Under each rear arm of a spraying drone an atomizer hangs on a stalk that is swung and clamped by hand; this piece is the fixed half of that pivot. From the pivot's axis, the arm's flat pad lies 31 mm above, with two M5 threaded holes 60 mm apart in the plane of swing, and in that same plane a 42 mm friction washer, 1 mm thick, parts this piece from the stalk; an M8 bolt runs through, and its thumb nut's 20 mm washer bears 16 mm from the plane. The stalk has a tooth 4.4 mm wide at 25 mm above the axis, with its flat tip at 26 mm, and must stop 32° outward of upright, on left and right arms alike. The joint slips at about 5 N m, everything gets sprayed, and 16,000 are wanted a year.

One casting should fit both arms, so the stop is a separate 5 mm pin with a choice of two holes. They lie 25 mm from the pivot and 17 mm to either side, where half the pin plus half the tooth puts the stop at 32°. The pin goes into whichever hole lies inboard. If the stop takes the full 5 N m, the pin sees 200 N.

The pivot is a 44 mm cup, which backs the whole friction washer. Its floor is 4 mm thick and its rim 3 to 4 mm, with a 22 mm hub that takes the bolt's squeeze straight through to the nut's washer at 16 mm.

A web up to 47 mm wide joins the cup to a 72 mm flange, 5 mm thick, and leaves the two M5 heads clear beside it. The flange's flat seat reaches about 10 mm to both sides of the friction plane, which steadies it under the stalk's weight. On the stalk's side the flange's underside has a groove 1 mm deep and 16 mm wide, centred over the pivot and running from the friction face out to the flange's edge. A plain underside would lie 26.0 mm above the pivot, and the tooth's corners swing at 26.1 mm, so the tooth would scrape as the stalk passes upright. The groove gives it 0.9 mm of air and leaves 4 mm of flange at the friction face.

Die-cast A380 gives cup, web and flange in one piece. The pin holes are reamed.

CAD program (FreeCAD, mm):

```python
"""Stalk bracket."""

import math
import FreeCAD as App
import Part
from FreeCAD import Vector

SIDES = (1, -1)
CLEAR = {3: 3.4, 4: 4.5, 5: 5.5, 6: 6.6, 8: 8.4}
CAP_PAD = 31
PAD_SCREWS = [(a * 30, 0) for a in SIDES]
STALK_DROP, STALK_TILT, STALK_OUT, KNUCKLE_D, KNUCKLE_W = 62, 7, 25, 44, 16
STOP_PIN, STOP_ORBIT, STOP_TOOTH = 5, 25, 4.4
DOWN = Vector(0, 0, -1)
BACK = Vector(0, 1, 0)


def tan(degrees):
    return math.tan(math.radians(degrees))


def polar(radius, degrees):
    return radius * math.cos(math.radians(degrees)), radius * math.sin(math.radians(degrees))


def rect(width, height, x=0, y=0):
    return [(x + a * width / 2, y + b * height / 2) for a, b in ((-1, -1), (1, -1), (1, 1), (-1, 1))]


def mirrored(half):
    """The corners of an outline that is symmetric about its second axis."""
    return [*half, *((-u, v) for u, v in reversed(half) if u)]


def outline(corners, y, inset=0):
    """A wire at y through the counterclockwise corners (x, z), with its rim moved in by inset."""
    spots = [Vector(u, v, 0) for u, v in corners]
    tips = []
    for k, spot in enumerate(spots):
        come = (spot - spots[k - 1]).normalize()
        go = (spots[(k + 1) % len(spots)] - spot).normalize()
        left = Vector(0, 0, 1).cross(come + go)
        tip = spot + left * (inset / (1 + come.dot(go)))
        tips.append(Vector(tip.x, y, tip.y))
    return Part.makePolygon(tips + tips[:1])


def pad(corners, start, end, draft):
    """A solid on an outline from y = start to y = end; with draft it narrows on the way."""
    return Part.makeLoft([outline(corners, start), outline(corners, end, abs(end - start) * tan(draft))], True, True)


def post(d, start, end, draft=0):
    """A round boss or hole along y, d across at start."""
    height = end - start
    return Part.makeCone(d / 2, d / 2 - height * tan(draft), height, Vector(0, start, 0), BACK)


STALK_STOP = polar(STOP_ORBIT, 90 + STALK_TILT + STALK_OUT + math.degrees(math.asin((STOP_PIN + STOP_TOOTH) / 2 / STOP_ORBIT)))


def knuckle(body):
    """Half of the stalk's pivot: a cup whose back is the friction face."""
    body = body.fuse(post(KNUCKLE_D, 0.5, KNUCKLE_W, 2)).removeSplitter()
    depth = KNUCKLE_W - 4.5
    cup = Part.makeCone(KNUCKLE_D / 2 - 4, KNUCKLE_D / 2 - 3.4, depth, Vector(0, 4.5, 0), BACK)
    hub = Part.makeCone(11, 10.4, depth, Vector(0, 4.5, 0), BACK)
    body = body.cut(cup.cut(hub))
    return body.cut(post(CLEAR[8], 0.5, KNUCKLE_W, -2))


def cast_stalk_bracket():
    """About the pivot; the knuckle lies toward +y. The stop pin goes into whichever of its two holes lies inboard."""
    top = STALK_DROP - CAP_PAD
    bracket = pad(rect(72, 5, 0, top - 2.5), 0.5, 15, 2)
    for part in (
        pad(rect(72, 5, 0, top - 2.5), 0.5, -14, 2),
        Part.makeBox(70, 20, 2, Vector(-35, -9.5, top - 2)),
        pad(mirrored([(20.5, 6), (23.5, top - 2)]), 0.5, 7, 2),
        pad(rect(4, 8, 0, top - 7), 0.5, 14, 2),
    ):
        bracket = bracket.fuse(part).removeSplitter()
    bracket = knuckle(bracket)
    # a groove under the flange, through which the stalk's tooth swings
    return bracket.cut(pad(rect(16, 4, 0, top - 6), 0.5, -15, -2))


blank = cast_stalk_bracket()
holes = [
    *(Part.makeCylinder(STOP_PIN / 2, 8.5, Vector(a * STALK_STOP[0], 0, STALK_STOP[1]), BACK) for a in SIDES),
    *(Part.makeCylinder(CLEAR[5] / 2, 6.5, Vector(x, y, STALK_DROP - CAP_PAD + 0.5), DOWN) for x, y in PAD_SCREWS),
]

result = blank.cut(holes).removeSplitter()
Part.show(result)
```
